This is the lower housing and face of a walking toy robot, and it carries the rest. Datum: desk z 0, x rearward from the hip axes.

- Legs: 14 mm journals turn ±90° at y ±24. Their necks press up at z 45.9. A lug (radius 8.2, width 9), pointing rearward, hangs on a face at z 53.5. Legs enter from below, turned half round.
- Pack: 29 wide, underside z 53.5, slid in from behind.
- Deck: screwed down at z 56.5, at (-13.5, ±18.8) and (23, ±23). Its columns at the rear pair carry the rear of the head.
- Sensor: two 16 mm cans at y ±13, z 97, shared with the head above. Their board, 45 wide and 20 high, stands behind them with its front at x -23.2.
- Head: side screws at x -23.9, z 92.5; its bosses end at y ±31.3.
- Cover: one screw from behind at z 50.7, and 1.3 mm rails at z 92.6.

A buzzer inside must be heard. Loads are 110 N down on the head and 90 N pulling a leg. We need 10,000 a year.

The part is a visible, detailed shell, so it is moulded in ABS with a 2.2 mm wall. It ends just under z 97, the middle of the sensor cans. The half rims round the cans are then widest at the edge and draw without a slide.

Each hip collar is 19.4 mm across and gives the journal 7.6 mm of bearing with 0.2 mm of play. The way for the lug is cut toward the front. A leg in use has its lug at the rear and cannot reach it within ±90°.

Two keels at y ±7 carry the pack, one under each cell. Ribs tie the hips to the face and to the rear deck bosses, so a press on the head reaches the collars without bending the bare floor.

An upright cheek on each side takes the head's screw and has a flared slot for the cover's rail. Slides form both. The tall ribs behind the face have root radii of only 0.4 mm, since more would sink the gloss. For the same reason these ribs and the cheeks are only 0.9 mm thick at the top, with 0.25° of draft a side. That gives 1.3 mm at the floor, about what a glossy 2.2 mm wall bears. With 0.6° of draft, ribs of 1.2 mm and cheeks of 1.6 mm would grow to 2.1 and 2.5 mm there, and the gloss would sink. So little draft needs steel polished along the draw. A pad on the outside of each cheek, formed by the slide, keeps it 1.6 mm thick round screw and slot; it ends short of the face. Under the pad the slide reaches down to the chin, whose inside rises by about 1 mm toward its outer edge. Drawn straight out, the slide would lock there, so it must draw outward and 20° toward the rear, after a separate pin has left the screw's hole. Two openings at the rear of the floor let the sound out.

CAD program (CadQuery, mm):

```python
"""Body shell. Floor, face and lower eye rims, with the hips' bearings, the keels that the pack lies on and the bosses for the deck."""

import cadquery as cq
from math import asin, cos, radians, sin, sqrt, tan

HIP_Y = 24
SIDES = (-1, 1)  # left, right
WALL, RIB, DRAFT, PLAY, FIT = 2.2, 1.2, 0.6, 0.15, 0.25  # play between mouldings, and round bought parts
PILOT = 1.6
CLEAR = 2.3
BOSS = 4.2
LEAD_IN = 0.3
RIB_ROOT = 0.4
TALL_RIB, TALL_DRAFT = 0.9, 0.25  # cheeks and sensor's ribs: 1.3 at the floor, where more would sink the gloss
EYE_Z, EYE_Y, SEAM = 97, 13, 0.2
FACE_X, FACE_BOW, FACE_LEAN = -34.7, 120, 2
TOP_Z, FLOOR_Z, SLOPE = 114.8, 48.3, 4.3  # heights at x = 0; top and floor open toward the back
BROW_R, CHIN_R = 18.5, 12
CORNER_X, CORNER_Y, CORNER_R, BACK_R = 11.2, 9.6, 27, 45
SIDE_ANGLE, INNER_ANGLE, TAPER = 3.5, 4.5, 2.3
COVER_WALL = 2.3
RIM_X, RIM_R, RIM_LIP, RIM_FLARE, RIM_BLEND = -37.8, 12.3, 0.7, 2, 2.5
DISH_X, DISH_R, DISH_FOOT, DISH_ROUND, EYE_BORE, EYE_ROOM = -34, 11, 10, 2, 16.3, 10.5
COLLAR_D, COLLAR_Z, COLLAR_EDGE = 19.4, 45.9, 0.4
VENT_X, VENT_Y, VENT_L, VENT_W, VENT_R = 26, 11, 7.5, 13, 2
CHEEK_Y, CHEEK_T, CHEEK_X = 31.3, 1.6, -12  # so thick at the pad round screw and slot
SIDE_SCREW_X = -23.9
SIDE_SCREW_Z = 92.5
BACK_SCREW_Z = (50.7, 112.9)
BACK_PAD = 3.2
BACK_BLOCK = 8.5
BACK_SLIT = 0.9
RAIL_Z = 92.6
RAIL_T = 1.3
RAIL_STOP = -17.5
FIN_T = 1.3
BEAM_X, RIB_PAIR = (0, 20.5), 3.2  # ribs across the floor, and the two from a hip to its column
SENSOR_RIB_Y = 22
SENSOR_PLAY = 0.4
JOURNAL_D = 14
JOURNAL_PLAY = 0.2
BEARING_D = 18
BEARING_TOP = 53.5
KEY_R = 8.2
KEY_W = 9
CAN_X = -35.2
CAN_L = 12
SENSOR_H = 20
SENSOR_X = CAN_X + CAN_L
PACK_W = 29
PACK_H = 15
PACK_Z = 53.5
CELL_Y = (PACK_W - PACK_H) / 2
DECK_FOOT = 56.5
EAR_AT = (-13.5, 18.8)
COLUMN_AT = (23, 23)
DECK_SCREWS = [(x, s * y) for x, y in (EAR_AT, COLUMN_AT) for s in SIDES]


def slope(angle):
    return tan(radians(angle))


def round_corners(points, corners):
    """A sketch of the polygon through these points, rounded at the given corners: {point: radius}."""
    sketch = cq.Sketch().polygon([*points, points[0]])
    for (x, y), radius in corners.items():
        sketch = sketch.vertices(cq.selectors.NearestToPointSelector((x, y, 0))).fillet(radius).reset()
    return sketch


def lying_on(*solids):
    """A filter for those edges that lie on the skin of each of these solids."""
    skins = [cq.Compound.makeCompound(solid.shells().vals()) for solid in solids]

    def lies(edge):
        points = [cq.Vertex.makeVertex(*edge.positionAt(t).toTuple()) for t in (0.2, 0.8)]
        return all(skin.distance(point) < 0.01 for skin in skins for point in points)

    return lies


def block(xs, ys, tip, root, draft=DRAFT):
    """An upright rib or pocket that spans xs and ys at its tip and grows by the draft toward its root."""
    grow = 2 * abs(tip - root) * slope(draft)
    return (
        cq.Workplane(cq.Plane((sum(xs) / 2, sum(ys) / 2, root), (1, 0, 0), (0, 0, tip - root)))
        .rect(abs(xs[1] - xs[0]) + grow, abs(ys[1] - ys[0]) + grow)
        .extrude(abs(tip - root), taper=draft)
    )


def peg(x, y, d, tip, root, draft=DRAFT):
    """An upright boss or core pin, d across at its tip."""
    height = abs(tip - root)
    return cq.Workplane(obj=cq.Solid.makeCone(d / 2 + height * slope(draft), d / 2, height, cq.Vector(x, y, root), cq.Vector(0, 0, tip - root)))


def rod(start, way, d, length):
    """A cylinder from start along way."""
    return cq.Workplane(obj=cq.Solid.makeCylinder(d / 2, length, cq.Vector(*start), cq.Vector(*way)))


def pilot(mouth, way, depth, d=PILOT):
    """A cored hole from its mouth along way, d across at half its depth, with draft and a lead-in."""
    r = lambda z: d / 2 + (depth / 2 - z) * slope(DRAFT)
    plane = cq.Plane(mouth, normal=way)
    return (
        cq.Workplane(cq.Plane(mouth, plane.xDir, plane.yDir * -1))
        .polyline([(0, -LEAD_IN), (r(LEAD_IN) + 2 * LEAD_IN, -LEAD_IN), (r(LEAD_IN), LEAD_IN), (r(depth), depth), (0, depth)])
        .close()
        .revolve(360, (0, 0, 0), (0, 1, 0))
    )


def fin(y, outline, tip, thick=FIN_T):
    """A rib that stands along x, with that outline in x and z: so thick at x = tip, and thicker by the draft behind it."""
    xs, zs = [x for x, z in outline], [z for x, z in outline]
    half = lambda x: thick / 2 + (x - tip) * slope(DRAFT)
    wedge = (
        cq.Workplane("XY", origin=(0, 0, min(zs) - 1))
        .polyline([(x, y + side * half(x)) for x, side in ((tip - 1, -1), (max(xs) + 1, -1), (max(xs) + 1, 1), (tip - 1, 1))])
        .close()
        .extrude(max(zs) - min(zs) + 2)
    )
    return cq.Workplane("XZ", origin=(0, y, 0)).polyline(outline).close().extrude(WALL, both=True).intersect(wedge)


def about(middle, size):
    return middle - size / 2, middle + size / 2


def swept(face=0.0, top=0.0, floor=0.0, brow_r=BROW_R):
    """The housing's side view, grown at face, top and floor, and swept round the axis of the face's bow."""
    def corner(height, rise):
        x = (FACE_X - face + (EYE_Z - height) * slope(FACE_LEAN)) / (1 + rise * slope(FACE_LEAN))
        return x, height + rise * x

    brow, chin, far = corner(TOP_Z + top, slope(SLOPE)), corner(FLOOR_Z - floor, -slope(SLOPE)), 70
    axis_x = FACE_X + FACE_BOW
    view = round_corners(
        [brow, chin, (far, FLOOR_Z - floor - far * slope(SLOPE)), (far, TOP_Z + top + far * slope(SLOPE))],
        {brow: brow_r, chin: CHIN_R + face},
    )
    return (
        cq.Workplane("XZ")
        .placeSketch(view)
        .revolve(170, (axis_x, 0, 0), (axis_x, 1, 0))
        .rotate((axis_x, 0, 0), (axis_x, 0, 1), -85)
    )


def room(inset):
    """What lies more than inset under top, face and floor."""
    return swept(-inset, -inset, -inset, BROW_R - inset)


def floor_inside(x):
    return FLOOR_Z + WALL - x * slope(SLOPE)


def top_inside(x):
    return TOP_Z - WALL + x * slope(SLOPE)


def back_x(z):
    """Where the cover's back crosses the centre plane at that height."""
    return CORNER_X - sqrt((BACK_R - CORNER_R) ** 2 - CORNER_Y ** 2) + BACK_R + (z - EYE_Z) * slope(TAPER)


def plan(inset=0.0, angle=SIDE_ANGLE):
    """The cover's plan, set in by inset: straight sides, round corners and a bowed back, tapering toward the floor."""
    top, low, front = 145, 20, -65
    r, turn = CORNER_R + (top - EYE_Z) * slope(TAPER) - inset, asin(CORNER_Y / (BACK_R - CORNER_R))
    on_corner = lambda a: (CORNER_X + r * cos(a), CORNER_Y + r * sin(a))
    side = radians(90 - angle)
    start, middle, end = on_corner(side), on_corner((side + turn) / 2), on_corner(turn)
    tip = (front, start[1] + (start[0] - front) * slope(angle))
    flip = lambda p: (p[0], -p[1])
    return (
        cq.Workplane(cq.Plane((0, 0, top), (1, 0, 0), (0, 0, -1)))
        .moveTo(*start)
        .lineTo(*tip)
        .lineTo(*flip(tip))
        .lineTo(*flip(start))
        .threePointArc(flip(middle), flip(end))
        .threePointArc((back_x(top) - inset, 0), end)
        .threePointArc(middle, start)
        .close()
        .extrude(top - low, taper=TAPER)
    )


def face_shell():
    """Top, face and floor as one wall with both eye rims; the body is cut from it at the seam."""
    depth, section = 18, cq.Plane((0, EYE_Y, EYE_Z), (1, 0, 0), (0, 1, 0))
    rim = (
        cq.Workplane(section)
        .polyline([(RIM_X, 0), (RIM_X + depth, 0), (RIM_X + depth, RIM_R + depth * slope(RIM_FLARE)), (RIM_X, RIM_R)])
        .close()
        .revolve(360, (0, 0, 0), (1, 0, 0))
    )
    foot, hollow = (DISH_X, DISH_FOOT), (DISH_X + WALL, EYE_ROOM)
    outline = round_corners(
        [(RIM_X - 1, 0), (RIM_X + depth, 0), (RIM_X + depth, EYE_ROOM), hollow, (hollow[0], EYE_BORE / 2), (DISH_X, EYE_BORE / 2),
         foot, (RIM_X, DISH_R), (RIM_X - 1, DISH_R)],
        {foot: DISH_ROUND, hollow: DISH_ROUND / 2},
    )
    dish = cq.Workplane(section).placeSketch(outline).revolve(360, (0, 0, 0), (1, 0, 0))

    shell = swept().union(rim)
    shell = shell.edges("%BSPLINE").fillet(RIM_BLEND)
    shell = shell.edges("<X").fillet(RIM_LIP)
    shell = shell.cut(dish)
    shell = shell.edges("%CIRCLE").edges("<X").edges(cq.selectors.RadiusNthSelector(0)).fillet(RIM_LIP * 0.8)
    return (
        shell.cut(room(WALL))
        .intersect(plan(COVER_WALL + PLAY, INNER_ANGLE))
        .intersect(cq.Workplane().box(200, 100, 200, centered=(True, False, False)))
        .mirror("XZ", union=True)
    )


def rooting():
    """How far ribs and bosses run into the shell's wall."""
    solid = room(WALL * 0.6)
    for s in SIDES:
        solid = solid.union(rod((DISH_X + WALL / 2, s * EYE_Y, EYE_Z), (1, 0, 0), 2 * EYE_ROOM + 1, 10))
    return solid


def back_pilot(z):
    """The pilot of a cover screw. A slit from it to the wall cores the boss's root."""
    mouth, depth, up = back_x(z) - BACK_PAD, BACK_BLOCK - 1.3, z > EYE_Z
    inside = top_inside if up else floor_inside
    end, start, short = mouth - depth, mouth + LEAD_IN, -0.1 if up else 0.1
    slit = fin(0, [(end + 0.2, z), (start, z), (start, inside(start) + short), (end + 0.2, inside(end) + short)], end, BACK_SLIT)
    return pilot((mouth, 0, z), (-1, 0, 0), depth).union(slit)


def side_hole(s):
    return rod((SIDE_SCREW_X, s * (CHEEK_Y - 1), SIDE_SCREW_Z), (0, s, 0), CLEAR, CHEEK_T + 2)


def rail_slot(s, reach):
    """The slot in a cheek's rear edge that guides the cover's rail; its mouth is flared."""
    half, flare = RAIL_T / 2 + 2 * PLAY, CHEEK_X - 2
    upper = [(RAIL_STOP, half), (flare, half), (CHEEK_X + 1, half + 2)]
    return (
        cq.Workplane("XZ", origin=(0, s * (CHEEK_Y - 1), 0))
        .polyline([(x, RAIL_Z - z) for x, z in upper] + [(x, RAIL_Z + z) for x, z in reversed(upper)])
        .close()
        .extrude(-s * reach)
    )


def hip_bore(s):
    """The journal's bearing, with the way for its bayonet lug toward the front."""
    y, high = s * HIP_Y, BEARING_TOP - COLLAR_Z + 1
    return (
        peg(0, y, 2 * (KEY_R + PLAY), BEARING_TOP + 1, COLLAR_Z - LEAD_IN)
        .intersect(block((-COLLAR_D, 0), about(y, KEY_W + 2 * FIT), BEARING_TOP + 1, COLLAR_Z - 1))
        .union(pilot((0, y, COLLAR_Z), (0, 0, 1), high, JOURNAL_D + JOURNAL_PLAY - slope(DRAFT)))
    )


seam, under = EYE_Z - SEAM / 2, FLOOR_Z - 4
back, sensor_low = back_x(BACK_SCREW_Z[0]) - BACK_PAD, EYE_Z - SENSOR_H / 2 - SENSOR_PLAY
roots = rooting()

ribs = cq.Workplane()  # the cheeks and the sensor's ribs
for s in SIDES:
    ribs = (
        ribs.union(block((FACE_X, CHEEK_X), (s * CHEEK_Y, s * (CHEEK_Y + TALL_RIB)), seam, under, TALL_DRAFT))
        .union(block((FACE_X, SENSOR_X + 0.7), about(s * SENSOR_RIB_Y, TALL_RIB), seam, under, TALL_DRAFT))
        .cut(block((SENSOR_X - 0.05, 0), about(s * SENSOR_RIB_Y, 4), sensor_low, EYE_Z))
    )
ribs = ribs.intersect(roots)

inner = cq.Workplane()
for s in SIDES:
    inner = inner.union(peg(0, s * HIP_Y, BEARING_D, BEARING_TOP, under))
    inner = inner.union(
        peg(0, s * HIP_Y, COLLAR_D, BEARING_TOP, under)
        .intersect(block((-COLLAR_D, 0), about(s * HIP_Y, KEY_W + 3 * RIB), BEARING_TOP + 1, under))
    )
    inner = inner.union(block((FACE_X, -BEARING_D / 3), about(s * SENSOR_RIB_Y, RIB), PACK_Z - PLAY, under))  # these carry a press on the head to the hips
    for k in SIDES:
        inner = inner.union(block((BEARING_D / 3, COLUMN_AT[0]), about(s * COLUMN_AT[1] + k * RIB_PAIR / 2, RIB), PACK_Z - PLAY, under))
    inner = inner.union(block((FACE_X, BEAM_X[1]), about(s * CELL_Y, RIB), PACK_Z, under))
    # The pad on the cheek's outside, round the head's screw and the rail's slot
    inner = inner.union(block((SIDE_SCREW_X - BOSS / 2, CHEEK_X - 0.1), (s * (CHEEK_Y + 0.3), s * (CHEEK_Y + CHEEK_T)), seam, SIDE_SCREW_Z - BOSS))
for x in BEAM_X:
    inner = inner.union(block(about(x, RIB), about(0, 2 * COLUMN_AT[1] - RIB_PAIR), PACK_Z - 2 * PLAY, under))
for x, y in DECK_SCREWS:
    inner = inner.union(peg(x, y, BOSS, DECK_FOOT, under))
inner = (
    inner.union(block((BEAM_X[1], back - BACK_BLOCK + 1), about(0, RIB), BACK_SCREW_Z[0] + 1, under))
    .union(block((back - BACK_BLOCK, back), about(0, BOSS), BACK_SCREW_Z[0] + BOSS / 2, under))
    .intersect(roots)
)

collars = cq.Workplane()
for s in SIDES:
    collars = collars.union(peg(0, s * HIP_Y, COLLAR_D, COLLAR_Z, FLOOR_Z + WALL * 0.7, 1))
collars = collars.edges("<Z").fillet(COLLAR_EDGE).intersect(plan(COVER_WALL + PLAY, INNER_ANGLE))

body = face_shell().union(ribs).intersect(cq.Workplane().box(200, 200, seam, centered=(True, True, False)))
body = body.edges().filter(lying_on(ribs, room(WALL))).fillet(RIB_ROOT)
body = body.union(inner).union(collars)
for s in SIDES:
    vent = (
        cq.Workplane("XY", origin=(VENT_X, s * VENT_Y, under))
        .rect(VENT_L, VENT_W)
        .extrude(3 * WALL)
        .edges("|Z")
        .fillet(VENT_R)
    )
    body = body.cut(vent).cut(hip_bore(s)).cut(side_hole(s)).cut(rail_slot(s, 2 * CHEEK_T))
for x, y in DECK_SCREWS:
    body = body.cut(pilot((x, y, DECK_FOOT), (0, 0, -1), DECK_FOOT - floor_inside(x) + 0.3))
body = body.cut(back_pilot(BACK_SCREW_Z[0]))

result = body
```
